Inside a robot's base, a cable harness 19 mm thick runs upward close to the vertical turning axis and twists by ±170°. This part holds its lower end and carries an earth bar.

Measure from the turning axis and the base's underside. The harness is tied 51 mm up, with its centre 11 mm to one side of the axis. The part mounts on the inner face of a vertical connector plate, 105.8 mm from the axis. That plate has two M5 threads, 49 mm up and 17 and 39 mm to the other side. The earth bar is 74 × 8 × 8 mm, with two 3.4 mm holes 65 mm apart.

The part is screwed to the plate first and goes in through an opening 120 mm wide, from 40 to 173 mm up, which the plate then covers from outside. The harness may pull sideways with 50 N. The base is dry. We build 2,000 a year.

A strip with one square bend does the job. Its short leg, 49 mm long, lies on the connector plate over the two M5 threads. The long leg reaches 16 mm past the turning axis.

The opening starts only 11 mm below the tie, so the strip is 20 mm wide and passes with 1 mm to spare. In S355, 3.42 mm thick, the sideways pull of 50 N at about 100 mm gives some 130 MPa at the bend.

Two slots of 3.5 × 8 mm, 16 mm apart, take a cable tie round the harness. Two M3 threads, 65 mm apart, hold the earth bar on the same leg. The strip is laser-cut, bent, tapped, tumbled so that no edge cuts the wires, and zinc-plated.

The part in build123d (millimetres):

```python
"""Base bracket. It is built with its long leg lying flat: y is up in the base, -x points to the connector plate and +z to the harness.
The origin is 51 mm above the base's underside; the turning axis runs along y at x = 0, in the middle of the sheet's thickness."""

import math
from functools import cache
from typing import NamedTuple
from build123d import *

COARSE = {3: 0.5, 4: 0.7, 5: 0.8, 6: 1, 8: 1.25, 10: 1.5, 12: 1.75, 16: 2}
CLEARANCE = {3: 3.4, 4: 4.5, 5: 5.5, 6: 6.6, 8: 9, 10: 11, 12: 13.5, 16: 18}
HEAD = {3: 5.5, 4: 7, 5: 8.5, 6: 10, 8: 13, 10: 16, 12: 18, 16: 24}  # ISO 4762
SOCKET = {3: 2.5, 4: 3, 5: 4, 6: 5, 8: 6, 10: 8, 12: 10, 16: 14}
LEAD_IN = 0.5
TAP_RUN_OUT = 3  # pitches of drilled hole under a thread
REAM_RUN_OUT = 0.6
BEND_K = 0.43
FAR = 1000
GROOVE_W = 2.4
RUBBER = 0.8  # nitrile sheet, 1 as sold; it is drawn as clamped
X, Y, Z = Vector(1, 0, 0), Vector(0, 1, 0), Vector(0, 0, 1)
CENTRE = ((0, 0),)


def facing(way, x=0, y=0, z=0):
    """A work plane that looks along one of the six main directions."""
    return Plane((x, y, z), Y if way.X else X, way)


def polar(r, angle):
    return r * math.cos(math.radians(angle)), r * math.sin(math.radians(angle))


def circle_of(d, count, start=0):
    return tuple(polar(d / 2, start + 360 * k / count) for k in range(count))


def outline(points, radius=0, plane=Plane.XY, inset=0):
    """A polygon with round corners on a plane; inset draws it that much smaller all round."""
    if sum(a[0] * b[1] - a[1] * b[0] for a, b in zip(points, (*points[1:], points[0]))) < 0:
        points = points[::-1]
    corners = [Vector(p) for p in points]
    normals = [Z.cross(b - a).normalized() for a, b in zip(corners, corners[1:] + corners[:1])]
    corners = [c + (m + n) * (inset / (1 + m.dot(n))) for c, m, n in zip(corners, normals[-1:] + normals, normals)]
    face = Face(Wire.make_polygon(corners))
    return plane * (face.fillet_2d(max(radius - inset, 1), face.vertices()) if radius else face)


def brick(x, y, z):
    return Solid.make_box(x[1] - x[0], y[1] - y[0], z[1] - z[0], Plane((x[0], y[0], z[0])))


class Fine(float):
    """The major diameter of a fine or pipe thread, with its pitch."""

    def __new__(cls, d, pitch=1):
        thread = super().__new__(cls, d)
        thread.pitch = pitch
        return thread


def pitch_of(d):
    return d.pitch if isinstance(d, Fine) else COARSE[d]


class Cut(NamedTuple):
    """A machined feature, its mouth on the plane. Kinds: drill, tap, sink (flat bottom), bore, fit (H7), seat (H7 with a lead-in),
    deep (drilled flat, then finished H7 to a square shoulder), ream, groove (for an O-ring of bore d), slot (d wide, round about its two points), and pocket or face, whose points are an outline with corners of diameter d; round clears such an outline and leaves a spigot of diameter d."""
    kind: str
    plane: Plane
    d: float
    depth: float
    points: tuple = CENTRE

    @property
    def mouths(self):
        return [self.plane.from_local_coords(p) for p in self.points]

    def within(self, place):
        """The same feature, seen from a piece that stands at that place."""
        return self._replace(plane=Plane(place.inverse() * self.plane.location))


def tap_drill(d):
    return round(d - pitch_of(d), 1)


def ream_drill(d):
    return round(d - (0.2 if d < 13 else 0.5), 1)


def machine(cuts):
    """Takes the machined features off the part that is being built."""
    for cut in cuts:
        r, depth = cut.d / 2, cut.depth
        if cut.kind == "round":
            extrude(cut.plane * Face(outline(cut.points).outer_wire(), [Wire.make_circle(r)]), depth, -cut.plane.z_dir, mode=Mode.SUBTRACT)
            continue
        if cut.kind == "slot":
            with BuildSketch(cut.plane) as slot:
                SlotCenterPoint((Vector(cut.points[0]) + Vector(cut.points[1])) / 2, cut.points[1], cut.d)
            extrude(slot.sketch, depth, -cut.plane.z_dir, mode=Mode.SUBTRACT)
            continue
        if cut.kind in ("pocket", "face"):
            air = 1 if cut.kind == "face" else 0
            extrude(outline(cut.points, r, cut.plane.offset(air)), depth + air, -cut.plane.z_dir, mode=Mode.SUBTRACT)
            continue
        wall = [(r + LEAD_IN, 0), (r, -LEAD_IN), (r, -depth)] if cut.kind == "seat" else [(r, 0), (r, -depth)]
        if cut.kind in ("tap", "ream"):
            core, deeper = (tap_drill(cut.d), TAP_RUN_OUT * pitch_of(cut.d)) if cut.kind == "tap" else (ream_drill(cut.d), REAM_RUN_OUT)
            wall += [(core / 2, -depth), (core / 2, -depth - deeper)]
        side = r + GROOVE_W if cut.kind == "groove" else 0
        tool = Solid.revolve(outline([(side, 0), *wall, (side, wall[-1][1])], plane=Plane.XZ), 360, Axis.Z)
        with Locations(cut.plane), Locations(*cut.points):
            add(tool, clean=False, mode=Mode.SUBTRACT)


class Bolting(NamedTuple):
    """A set of socket screws: the plane their heads bear on, their places, size and length, and the thickness they clamp."""
    plane: Plane
    points: tuple
    m: float
    length: float
    grip: float
    button: bool = False  # ISO 7380 heads

    def through(self, start=0, end=None):
        return Cut("drill", self.plane.offset(-start), CLEARANCE[self.m], (end or self.grip) - start, self.points)

    def sunk(self, depth, washer=0):
        return Cut("sink", self.plane.offset(depth), HEAD[self.m] + 1, depth + washer, self.points)

    def tapped(self, depth=None):
        return Cut("tap", self.plane.offset(-self.grip), self.m, depth or self.length - self.grip + 2 * pitch_of(self.m), self.points)

    def within(self, place):
        """The same screws, seen from a piece that stands at that place."""
        return self._replace(plane=Plane(place.inverse() * self.plane.location))

    def places(self, frame):
        return [frame * self.plane.location * Pos(*p) for p in self.points]

    def screws(self, *frames):
        return [place * (make_button_screw if self.button else make_screw)(self.m, self.length) for frame in frames for place in self.places(frame)]


class Turned(NamedTuple):
    """A round piece along z from 0: (diameter, length) of each step, outside and inside."""
    outside: tuple
    inside: tuple = ()
    edge: float = 0.4

    @property
    def length(self):
        return sum(length for _, length in self.outside)

    def span(self, step):
        start = sum(length for _, length in self.outside[:step])
        return start, start + self.outside[step][1]

    def line(self, inner=False):
        """(radius, z) along the outside or the bore, every outer corner chamfered."""
        steps, way, z, points = self.inside if inner else self.outside, -1 if inner else 1, 0, []
        for k, (d, length) in enumerate(steps):
            low, high = (self.edge if not 0 <= n < len(steps) else max(min(self.edge, way * (d - steps[n][0]) / 4), 0) for n in (k - 1, k + 1))
            points += [(d / 2 - way * low, z), (d / 2, z + low), (d / 2, z + length - high), (d / 2 - way * high, z + length)]
            z += length
        return list(dict.fromkeys(points)) or [(0, 0), (0, self.length)]

    def section(self):
        return outline(self.line() + self.line(True)[::-1], plane=Plane.XZ)


class Sheet(NamedTuple):
    """A sheet piece in the flat; without points, a disc whose radius is corner.
    holes: (diameter, places); windows: outlines; folds: (from, to, angle), outermost first; what lies left of the line folds."""
    thickness: float
    points: tuple
    corner: float
    holes: tuple = ()
    windows: tuple = ()
    folds: tuple = ()

    @property
    def radius(self):
        return math.ceil(1.25 * self.thickness)

    @property
    def setback(self):
        """From the line of a square fold to the outside of its flange."""
        return self.radius + self.thickness - math.pi / 4 * (self.radius + BEND_K * self.thickness)

    def flat(self):
        with BuildSketch() as flat:
            add(outline(self.points, self.corner) if self.points else Face(Wire.make_circle(self.corner)))
            for d, places in self.holes:
                with Locations(*places):
                    Circle(d / 2, mode=Mode.SUBTRACT)
            for window in self.windows:
                add(outline(window, 1), mode=Mode.SUBTRACT)
        return flat.face()

    def formed(self, cuts=()):
        with BuildPart() as sheet:
            extrude(self.flat(), self.thickness, Z)
            for a, b, angle in self.folds:
                line = Vector(b) - Vector(a)
                frame = Plane(a, line, Z)
                allowance = math.radians(abs(angle)) * (self.radius + BEND_K * self.thickness)
                hinge = Axis((0, -allowance / 2, self.thickness + self.radius if angle > 0 else -self.radius), X * angle)
                zone = brick((0, line.length), (-allowance / 2, allowance / 2), (0, self.thickness))
                beyond = frame.location.inverse() * sheet.part & brick((-FAR, FAR), (allowance / 2, FAR), (-FAR, FAR))
                flange = min(beyond.solids(), key=zone.distance_to)
                bend = Solid.revolve(zone.faces().sort_by(Axis.Y)[0], abs(angle), hinge)
                add([frame * zone, frame * flange], mode=Mode.SUBTRACT)
                add([frame * bend, frame * (Pos(Y=-allowance) * flange).rotate(hinge, abs(angle))])
            machine(cuts)
        return sheet.part


def oblong(u, v):
    return (u[0], v[0]), (u[1], v[0]), (u[1], v[1]), (u[0], v[1])


def tie_slots(u, v, angle=0, span=16):
    """The two slots of a cable tie round a bundle that runs at that angle."""
    return tuple(tuple(tuple((Pos(u, v) * Rot(Z=angle) * Pos(a, b + side * span / 2)).position)[:2] for a, b in oblong((-4, 4), (-1.75, 1.75))) for side in (1, -1))


def hex_socket(z, across, depth):
    extrude(outline(circle_of(across / math.cos(math.pi / 6), 6), plane=Plane.XY.offset(z)), depth, -Z, mode=Mode.SUBTRACT)


@cache
def make_screw(m, length):
    with BuildPart() as screw:
        revolve(Pos(Z=-length) * Turned(((m, length), (HEAD[m], m)), edge=m / 20).section(), Axis.Z)
        hex_socket(m, SOCKET[m], 0.55 * m)
    return screw.part


@cache
def make_button_screw(m, length):
    rim, height = 0.95 * m, 0.55 * m
    with BuildPart() as screw:
        with BuildSketch(Plane.XZ):
            with BuildLine():
                side = Polyline((0.4 * m, height), (0, height), (0, -length), (m / 2, -length), (m / 2, 0), (rim, 0), (rim, 0.15 * height))
                RadiusArc(side @ 0, side @ 1, 1.2 * m)
            make_face()
        revolve(axis=Axis.Z)
        hex_socket(height, 0.625 * m, 0.6 * height)
    return screw.part


PANEL_X = -105
PANEL_Z = 112
PANEL = facing(-X, PANEL_X, 0, PANEL_Z)
BRACKET_T = 3.42
PLATE_BACK = PANEL.offset(RUBBER)
ANCHOR_Z = 51
BASE_BRACKET_PLACE = facing(-Y, 0, BRACKET_T / 2, ANCHOR_Z).location
BASE_BRACKET_SCREWS = Bolting(facing(X, PLATE_BACK.origin.X + BRACKET_T, 0, ANCHOR_Z - 2), ((17, 0), (39, 0)), 5, 10, BRACKET_T)
EARTH_BAR = (74, 8, 8)
EARTH_BAR_PLACE = BASE_BRACKET_PLACE * Pos(-53, 0, BRACKET_T)
EARTH_BAR_SCREWS = Bolting(Plane(EARTH_BAR_PLACE).offset(EARTH_BAR[2]), circle_of(65, 2), 3, 12, EARTH_BAR[2])


def base_bracket_sheet():
    fold = PLATE_BACK.origin.X + Sheet(BRACKET_T, (), 0).setback
    low, high = -10, 10
    return Sheet(BRACKET_T, oblong((fold - 46, 16), (low, high)), 3, (), tie_slots(0, 0, 90), (((fold, low), (fold, high), -90),))


BASE_BRACKET = base_bracket_sheet()
BASE_BRACKET_CUTS = [cut.within(BASE_BRACKET_PLACE) for cut in (BASE_BRACKET_SCREWS.through(), EARTH_BAR_SCREWS.tapped(BRACKET_T))]

result = BASE_BRACKET.formed(BASE_BRACKET_CUTS)
```
